Close the front of a robot car's folded body, 500 times a year, so that pupils can't reach the electronics and an ultrasonic sensor can look out. Take the middle of the panel's lower outer edge as datum, X forward and Z up: the body's side walls stand at Y ±93.1 to ±95, with front edges upright to about Z 44 and then sloping back at 45°; two body tabs lie against the panel's back at X −1.9, with M3 nuts at Y ±62, Z 9.8; the deck's underside is at Z 102, its front edge at X −58.5, and its M3 screws come down at X −70, Y ±70. The sensor's two 16 mm cans pass through at Y ±15.3, Z 12.3, other nuts hang under the deck at X −75, Y ±14 and X −70, Y ±41, and the body's own rims start at X −78.

Two 45° folds in one 1.9 mm sheet of 5052-H32 give an upright strip, a slope and a level flange under the deck. Laser and brake need no dedicated tool for this.

The face is 190 mm wide and covers the walls' cut edges. The flange is 184 mm wide, and at 18 mm deep it stops 2 mm short of the rims. It has two 4.2 mm holes for press nuts, since the deck's screws arrive from above and nobody can hold a loose nut inside. A notch 98 mm wide in its rear edge clears the four other nuts. The lower screw holes are 3.6 mm, which lets the panel settle against both tabs and deck. The sensor holes are 17 mm, 0.5 mm clear round each can.

The model, in CadQuery:

```python
"""Nose panel. The tail panel's shape with two holes for the sonar."""

import math

import cadquery as cq
from cadquery.selectors import NearestToPointSelector

BODY_T = 1.9
M3_CLEAR = 3.4
CLINCH_HOLE = 4.2
NOSE_X, BODY_Y = 170, 95  # half length and half width
FLOOR_Z, CREASE_Z, RIM_Z = 33, 77, 135
SLOPE_X = NOSE_X - (RIM_Z - CREASE_Z)  # top of the 45 degree slopes
RIM_W = 18
END_SCREW_X, END_SCREW_Y = 100, 70
TAB_Y = 62
TAB_SCREW_Z = 42.8
SPACER_Y = 41
SONAR_Y = 15.3
SONAR_Z = 45.3
SONAR_D = 16


def holes(plane, points, d):
    """Cutters for round holes through the sheet, down from a plane."""
    return cq.Workplane(plane).pushPoints(points).circle(d / 2).extrude(-BODY_T)


def make_tail_panel():
    """Upright strip, slope and a flange under the deck; the origin is the middle of the lower outer edge."""
    height, run = RIM_Z - FLOOR_Z, NOSE_X - SLOPE_X
    crease = CREASE_Z - FLOOR_Z
    setback = BODY_T * math.tan(math.radians(22.5))  # shift of the inner corners at a 45 degree bend
    outer = [(0, 0), (0, crease), (-run, height), (-run - RIM_W, height)]
    inner = [
        (-BODY_T, 0),
        (-BODY_T, crease - setback),
        (-run - setback, height - BODY_T),
        (-run - RIM_W, height - BODY_T),
    ]

    def bends(path):
        (x1, z1), (x2, z2) = path[1:3]
        return NearestToPointSelector((x1, 0, z1)) + NearestToPointSelector((x2, 0, z2))

    panel = (
        cq.Workplane("XZ")
        .polyline(outer + inner[::-1])
        .close()
        .extrude(BODY_Y, both=True)
        .edges(bends(outer))
        .fillet(2 * BODY_T)
        .edges(bends(inner))
        .fillet(BODY_T)
    )

    slope = cq.Plane(origin=(-run, 0, height), xDir=(-1, 0, 1), normal=(1, 0, 1))
    notches = (
        cq.Workplane(slope)
        .pushPoints([(RIM_W / 2 - 3, BODY_Y), (RIM_W / 2 - 3, -BODY_Y)])
        .rect(RIM_W, 6)
        .extrude(-RIM_W)
    )

    # room for the nuts under the deck
    nut_room = (
        cq.Workplane("XY", origin=(-run - RIM_W, 0, height))
        .rect(20, 2 * SPACER_Y + 16)
        .extrude(-BODY_T)
        .edges("|Z")
        .fillet(3)
    )
    deck = cq.Plane.XY(origin=(0, 0, height))
    end_holes = holes(deck, [(END_SCREW_X - NOSE_X, y) for y in (-END_SCREW_Y, END_SCREW_Y)], CLINCH_HOLE)
    tab_holes = holes("YZ", [(y, TAB_SCREW_Z - FLOOR_Z) for y in (-TAB_Y, TAB_Y)], M3_CLEAR + 0.2)

    return panel.cut(notches).cut(nut_room).cut(end_holes).cut(tab_holes)


result = make_tail_panel().cut(
    holes("YZ", [(y, SONAR_Z - FLOOR_Z) for y in (-SONAR_Y, SONAR_Y)], SONAR_D + 1)
)
```
